One part holds both bearings of a turnstile's rotor and hangs from a steel plate 6.35 mm thick; 400 a year. Measure along the shaft from the plate's underside. The lower ball bearing, 72 mm outside, sits from 40 to 57 mm below it. The upper one, 62 mm outside, sits from 5 mm below to 11 mm above, through a 72.4 mm hole in the plate. The plate has four 9 mm holes on a 100 mm circle. A person on the arm puts 5.9 kN across the lower bearing, 5.4 kN across the upper one and 600 N along the shaft, downward. Lifting the arm pushes lightly the other way. The shaft's flange turns 64 mm below the plate, and a lock wheel 100 mm across turns 12 mm above the plate's underside. From 54 mm down, the hub's ribs pass at 45 mm radius, and a magnet stands 74 mm from the axis. Dry, -25 to 55 °C.

Two seats in line are the main demand, so I turn the housing from solid. The larger bore, 72 mm, is at the lower end, so both H7 seats and the groove can be cut from that end in one chucking. 6061-T6 aluminium machines quickly and is light. The walls are 5 mm round both bearings.

The downward thrust goes through the upper bearing onto a circlip in a 65 mm groove just beneath it. Upward thrust goes through the lower bearing onto the step between the bores, which leaves 0.35 mm of end float, 0.2 mm at the step and 0.15 mm in the circlip's groove, so the two never fight.

The body is 82 mm across, which passes the ribs with 4 mm to spare, and ends 60 mm below the plate, 4 mm above the shaft's flange. A 120 mm flange, 12 mm thick, meets the plate and has four M8 threads. Above it a 72 mm spigot centres the housing in the plate.

CAD program (CadQuery, mm):

```python
"""Bearing housing. The rotor hangs by the upper bearing on the circlip, and bears upward by the lower one on the shoulder. Z runs up the shaft, and the plate's underside is at z = 86.05."""

import cadquery as cq

TAIL_Z = 38
STRIKER_GAP = 1
STRIKER_T = 19.05
MAGNET_H = 27
MAGNET_SHIM = 1
STRIKER_Z, STRIKER_ROOM = TAIL_Z + STRIKER_GAP, MAGNET_H + MAGNET_SHIM
PLATE_Z = STRIKER_Z + STRIKER_T + STRIKER_ROOM
LOW_Z = 29
LOW_D = 72
LOW_B = 17
TOP_Z = 81
TOP_D = 62
TOP_B = 16
FLOAT = 0.2
HOUSING_Z, HOUSING_D, PILOT_D, FOOT_D, FOOT_T, FOOT_R = 26, 82, 72, 120, 12, 50
CLIP_GROOVE = 65
CLIP_W = 2.15


def lathe(*outline):
    """A turned piece, from the (diameter, z) corners of its section."""
    return (
        cq.Workplane("XZ")
        .polyline([(d / 2, z) for d, z in outline])
        .close()
        .revolve(360, (0, 0, 0), (0, 1, 0))
    )


HOUSING_TOP = TOP_Z + TOP_B
LOW_TOP = LOW_Z + LOW_B
HOUSING = [(LOW_D + 2, HOUSING_Z), (HOUSING_D, HOUSING_Z), (HOUSING_D, PLATE_Z - FOOT_T), (FOOT_D, PLATE_Z - FOOT_T), (FOOT_D, PLATE_Z), (PILOT_D, PLATE_Z), (PILOT_D, HOUSING_TOP),
           (TOP_D + 2, HOUSING_TOP), (TOP_D, HOUSING_TOP - 1), (TOP_D, LOW_TOP + FLOAT), (LOW_D, LOW_TOP + FLOAT), (LOW_D, HOUSING_Z + 1)]

clip_groove = cq.Workplane("XY", origin=(0, 0, TOP_Z)).circle(CLIP_GROOVE / 2).extrude(-CLIP_W)

housing = (
    lathe(*HOUSING)
    .cut(clip_groove)
    .copyWorkplane(cq.Workplane("XY", origin=(0, 0, PLATE_Z)))
    .polarArray(FOOT_R, 45, 360, 4)
    .hole(8)  # M8
)

result = housing
```
